A clear relay cover needs an opaque front plate that frames its state indicator and takes marker tags; 500,000 a year, V-0, fixed without loose parts. It lies in a pocket 29.6 x 33.4 mm and 1.5 mm deep, centred on the relay's axis, whose upper right corner, above z 9.6 and right of about x 0, belongs to a test button; the floor is a 1.2 mm roof with 2 mm holes at x -7, z 0 and x 7, z -6, and a 2.5 mm square lens stands on it at x -5.6, z -12.5. Behind the roof an indicator 7.6 mm wide, centred at x -7.4, covers z 14.3 to 15.9 at rest and must then be hidden, and about z 12.2 to 13.9 when operated; the tags need four openings of 1.5 x 2 mm at 3.15 mm pitch, centred at x 8.05, z -12.

Hiding the resting indicator needs an opaque plate, so this is a grey moulding in PBT-GF30 V0. It is 1.5 mm thick, flush with the pocket's rim, and has 0.15 mm of play all round, down to 0.11 mm at the slanting edges by the test button.

The indicator's window is 6.4 mm wide and runs from z 12.4 to 14.2. Its upper edge ends 0.1 mm below the resting indicator, and the operated one fills about 1.4 mm of its height. A 0.6 mm bevel on the front edge opens the view from an angle.

A 4 mm square opening clears the lens by 0.75 mm on each side, and the four tag slots go straight through. Every opening runs along the pull, so the mould needs no slides.

For fixing, two studs of 1.8 mm diameter pass through the roof. Their ends are melted into heads 3 mm across and 0.8 mm high. The two studs also stop the plate from turning.

CAD program (build123d, mm):

```python
"""Top plate."""

from build123d import *

STUD_D, STUD_LAP, STUD_HEAD_H = 1.8, 0.6, 0.8  # hot-staked studs
WALL = 1.2
ROOF_Y = 1.5
PLATE_X, PLATE_Z, PLATE_PLAY = 14.8, 16.7, 0.15  # inside the cover's rim
PLATE_STUDS = [(-7, 0), (7, -6)]
FLAG_X, FLAG_W, WINDOW_Z, WINDOW_H, WINDOW_BEVEL = -7.4, 7.6, 13.3, 1.8, 0.6
LENS_AT = (-5.6, -12.5)
LENS_WINDOW = 4
TAG_SLOTS_AT, TAG_PITCH = (8.05, -12), 3.15


def across(y):
    """The plane square to the relay's axis at y; it looks toward -y, where the plate's front lies at y = 0."""
    return Plane.XZ.offset(-y)


def outline(corners, plane=Plane.XY):
    """A face from corners (x, y) or (x, y, radius)."""
    with BuildSketch() as face:
        Polygon(*[c[:2] for c in corners], align=None)
        for x, y, radius in [c for c in corners if len(c) == 3]:
            fillet(face.vertices().sort_by_distance((x, y, 0))[0], radius)
    return plane * face.sketch


def stud(section, grip, staked):
    """Along z through a wall as thick as the grip: as moulded, or with its end melted down to a head."""
    with BuildPart() as piece:
        head = offset(section, STUD_LAP, mode=Mode.PRIVATE)
        extrude(section, grip if staked else grip + STUD_HEAD_H * head.area / section.area)
        if staked:
            extrude(Pos(0, 0, grip) * head, STUD_HEAD_H)
    return piece.part


def plate_outline(play):
    x, z = PLATE_X - play, PLATE_Z - play
    return outline([(1 - x, z), (-x, z - 1), (-x, 1 - z), (1 - x, -z), (x - 1, -z), (x, 1 - z), (x, 10.3 - play),
                    (12.1, 9.6 - play, 4), (-0.7 - play, 9.6 - play, 3.7), (0.95 - play, z)], across(ROOF_Y))


staked = True

with BuildPart() as plate:
    extrude(plate_outline(PLATE_PLAY), amount=ROOF_Y)
    with BuildSketch(across(ROOF_Y)), Locations((FLAG_X, WINDOW_Z)):
        Rectangle(FLAG_W - 2 * WINDOW_BEVEL, WINDOW_H)
    extrude(amount=ROOF_Y, mode=Mode.SUBTRACT)
    chamfer(plate.edges(Select.LAST).group_by(Axis.Y)[0], WINDOW_BEVEL)
    with BuildSketch(across(ROOF_Y)):
        with Locations(LENS_AT):
            Rectangle(LENS_WINDOW, LENS_WINDOW)
        with Locations(TAG_SLOTS_AT), GridLocations(TAG_PITCH, 0, 4, 1):
            Rectangle(1.5, 2)
    extrude(amount=ROOF_Y, mode=Mode.SUBTRACT)
    with BuildSketch(mode=Mode.PRIVATE) as section:
        Circle(STUD_D / 2)
    with Locations([Pos(x, ROOF_Y, z) * Rot(-90, 0, 0) for x, z in PLATE_STUDS]):
        add(stud(section.sketch, WALL, staked))

result = plate.part
```
